In a robot hand's palm, a tilting bar carries an idler at each end, and a tendon loops round the rear of each. When a finger is pushed closed by hand, its tendon goes slack. This part must keep it in the idler's groove. Heights count from the bar's underside.

- Bar: 7 mm wide with round ends, 2.5 mm thick. The idlers' centres lie 13 mm each side of the middle.
- Idlers: 12 mm across, from 2.8 to 6.8 mm high. Tendons: 1.6 mm thick, leaving forward.
- A 3 mm pin stands up through the bar's middle. A 0.8 mm line pulls on it, 4.8 mm up.
- The bar tilts 30° each way and slides in a channel 40.6 mm wide, between a floor at −0.3 mm and a roof at 7.1 mm.
- It moves with the bar and must not chafe the tendons. 40 a year.

A slack tendon can leave its groove only through a gap wider than itself. So a ring stands 1 mm from each idler's rim, against a 1.6 mm tendon, and a floor lies 0.3 mm under each idler.

The rings are 1 mm thick and cover 122° of each idler's rear. Toward the channel's wall they stop 52° from straight behind. There the ring reaches 13 + 8 × sin 52° = 19.3 mm from the middle, and 19.9 mm as the bar tilts, inside the wall at 20.3 mm. A ring carried round to the side would hit it.

One piece serves both idlers. It fits round the bar with 0.1 mm a side for adhesive, and a bridge 1.2 mm thick crosses the bar's top. The bridge ends at 3.7 mm, below the line on the middle pin, and has a 3.6 mm hole for that pin.

Sintered PA12 suits the thin rings, and tumbling smooths them for the tendons.

The part in build123d (millimetres):

```python
"""Tendon guard."""

import math
from build123d import *

PLAY = 0.3  # between printed faces that move
SEAT = 0.1  # a side, where printed pieces are pushed together or bonded
PIN_D = 3  # ISO 2338 dowels
IDLER_D = 12
IDLER_W = 4
MAIN_ARM = 13
BAR_W = 7
BAR_T = 2.5
GUARD_R, GUARD_WALL, GUARD_SPAN, GUARD_BRIDGE = IDLER_D / 2 + 1, 1, (-70, 52), 5  # the ring's bore and wall, its ends from straight behind, and half the bridge over the bar
ADD = Mode.ADD
CUT = Mode.SUBTRACT


def outline(plane, corners):
    """A face through corners (u, v) or (u, v, radius)."""
    face = Face(Wire.make_polygon([c[:2] for c in corners]))
    for u, v, *radius in corners:
        if radius:
            face = face.fillet_2d(radius[0], [min(face.vertices(), key=lambda p: math.hypot(p.X - u, p.Y - v))])
    return plane.location * face


def rectangle(u0, u1, v0, v1, *radius):
    return [(u0, v0, *radius), (u1, v0, *radius), (u1, v1, *radius), (u0, v1, *radius)]


def prism(plane, corners, start, end, mode=ADD):
    """An outline on the plane, extruded along its normal from start to end."""
    extrude(outline(plane.offset(start), corners), amount=abs(end - start), dir=plane.z_dir * math.copysign(1, end - start), mode=mode)


def plan(corners, z0, z1, mode=ADD, at=Location()):
    prism(Plane(at), corners, z0, z1, mode)


def block(x0, x1, y0, y1, z0, z1, mode=ADD, at=Location()):
    plan(rectangle(x0, x1, y0, y1), z0, z1, mode, at)


def boss(start, end, d, mode=ADD, at=Location(), end_d=None):
    """A cylinder, or with end_d a cone, from one point to another."""
    way = Vector(end) - Vector(start)
    foot = Plane(start, z_dir=way)
    add(at * (Solid.make_cone(d / 2, end_d / 2, way.length, foot) if end_d else Solid.make_cylinder(d / 2, way.length, foot)), mode=mode)


def hole(start, end, d, at=Location(), end_d=None):
    boss(start, end, d, CUT, at, end_d)


low, top, (start, end), half = PLAY - SEAT, BAR_T + PLAY + IDLER_W, GUARD_SPAN, BAR_W / 2 + SEAT + 1.3
with BuildPart() as guard:
    revolve(outline(Plane.XZ.rotated((0, 0, start)), [(1, low), (GUARD_R + GUARD_WALL, low), (GUARD_R + GUARD_WALL, top), (GUARD_R, top), (GUARD_R, BAR_T), (1, BAR_T)])
            .moved(Pos(0, MAIN_ARM)), Axis((0, MAIN_ARM, 0), (0, 0, 1)), end - start)
    boss((0, MAIN_ARM, low), (0, MAIN_ARM, BAR_T), IDLER_D)
    block(-half, half, 0, MAIN_ARM, low, BAR_T)
    block(-half, half, 0, GUARD_BRIDGE, low, BAR_T + 1.2)
    mirror(about=Plane.XZ)
    with BuildSketch():
        SlotCenterToCenter(2 * MAIN_ARM, BAR_W + 2 * SEAT, rotation=90)
    extrude(amount=BAR_T, mode=CUT)
    hole((0, 0, 0), (0, 0, top), PIN_D + 2 * PLAY)

result = guard.part
```
